A locating transmitter, 14 in diameter and 50 long, sits in the nose of a sewer crawler. Design the housing that keeps it dry and lets its 512 Hz field out.

Take the shoulder in the crawler's nose as datum. Ahead of it is a room 27 in diameter and 55 deep, open at the front and along the top. Behind it an M20 × 1.5 thread runs 15 mm through into the dry hull, where the transmitter's lead goes. Round the thread's mouth lies a 20 × 1.5 O-ring in a recess 23.6 across and 1.2 deep, to be squeezed by a flat face.

The hull holds gas at 0.7 bar; outside is sewage down to 10 m. The housing must come out from the front with a hand tool, without standing proud of the nose. 150 a year.

Metal would screen the field, so the housing is plastic. PVC stands sewage and turns cleanly from bar, which suits a small round part without tooling.

It is a cup, closed in front and open to the hull. The bore is 14.2 for the 14 mm transmitter and ends 50.5 ahead of the shoulder. With 20 outside, the wall is 2.9; 0.7 bar puts only about 0.2 MPa in it, so the thickness is there for knocks and for the thread.

A flange 26 across and 3 thick covers the 23.6 recess and squeezes the O-ring. Behind it the M20 × 1.5 end reaches 12 into the hull's 15, with a relief 2.5 long so that the flange seats fully.

The body is 55 long and ends flush with the nose. Two 3 mm holes, 13 apart, take a pin spanner. They are 2.5 deep in a 4.5 end wall, so 2 mm stays closed.

The part in FreeCAD (millimetres):

```python
"""Sonde tube. Keeps the sonde dry in the open slot of the nose"""

import FreeCAD as App
import Part
from FreeCAD import Vector

LEAD_IN = 0.4  # chamfer on seats, spigots and shaft ends
NOSE = -29
WELL_END = 26
SONDE_D = 14
SONDE_L = 50
TUBE_D = 20
TUBE_FLANGE = (26, 3)
TUBE_THREAD = (20, 1.5, 12)


def half_section(*corners):
    """A section to revolve about z, from corners (r, z)."""
    points = [Vector(r, 0, z) for r, z in corners]
    return Part.Face(Part.makePolygon(points + points[:1]))


TUBE_L, TUBE_BORE, TUBE_FLOOR, TUBE_RELIEF = WELL_END - NOSE, SONDE_D + 0.2, SONDE_L + 0.5, 2.5


def sonde_tube_section():
    r, length, flange = TUBE_THREAD[0] / 2, TUBE_THREAD[2], TUBE_FLANGE[0] / 2
    return half_section(
        (TUBE_BORE / 2, -length + LEAD_IN), (TUBE_BORE / 2 + LEAD_IN, -length),
        (r - 1, -length), (r, -length + 1),
        (r, -TUBE_RELIEF), (r - 1, -TUBE_RELIEF), (r - 1, 0),
        (flange, 0), (flange, TUBE_FLANGE[1]), (TUBE_D / 2, TUBE_FLANGE[1]),
        (TUBE_D / 2, TUBE_L - 0.6), (TUBE_D / 2 - 0.6, TUBE_L),
        (0, TUBE_L), (0, TUBE_FLOOR), (TUBE_BORE / 2, TUBE_FLOOR))


tube = sonde_tube_section().revolve(Vector(0, 0, 0), Vector(0, 0, 1), 360)

# pin spanner holes
for x in (6.5, -6.5):
    tube = tube.cut(Part.makeCylinder(3 / 2, 2.5, Vector(x, 0, TUBE_L - 2.5)))

result = tube
Part.show(result)
```
